- Sits on the front axle of a tricycle, inside the hub, and keeps the two wheel bearings apart.
- Axle: 10 mm, does not turn.
- Bearings: 6000 (10 × 26 × 8 mm). Their outer rings rest on shoulders in the hub, 54 mm apart.
- An inner ring's face runs from 10 to 15.1 mm in diameter; beyond that is the gap to the turning parts.
- The hub's bore between the shoulders is 24 mm.
- Load: the axle nuts squeeze inner rings and sleeve together with about 10 kN. The wheel's load does not pass through it.
- Some damp gets in.
- 10,000 a year.

Length is what matters here. If the sleeve is shorter than the distance between the shoulders, the nuts pull the inner rings together and load the balls sideways. So it is tube faced to 54 mm in a lathe, not just sawn.

The outside is 15 mm, which covers nearly the whole face of the inner ring without touching the outer one. It also clears the turning hub by 4.5 mm all round. The 10.4 mm bore slips over the axle and needs no machining. This leaves a 2.3 mm wall and 92 mm² of steel, so 10 kN gives 109 MPa. Mild steel S235 is enough.

The edges are left without chamfers, so the full ring bears on the bearings; tumbling takes off the burrs. Thin zinc keeps rust away from them.

The model, in CadQuery:

```python
"""Hub sleeve. Faced to the distance between the hub's shoulders: the axle's nuts clamp it between the inner rings."""

import cadquery as cq

HUB_HALF = 35
FRONT_BEARING = (10, 26, 8)

FRONT_SPACER = (15, 2.3)  # diameter, wall
size, wall = FRONT_SPACER
SLEEVE_BORE = size - 2 * wall

_, _, width = FRONT_BEARING
start, end = -HUB_HALF + width, HUB_HALF - width

result = (
    cq.Workplane("XY", origin=(0, 0, start))
    .circle(size / 2)
    .circle(SLEEVE_BORE / 2)
    .extrude(end - start)
)
```
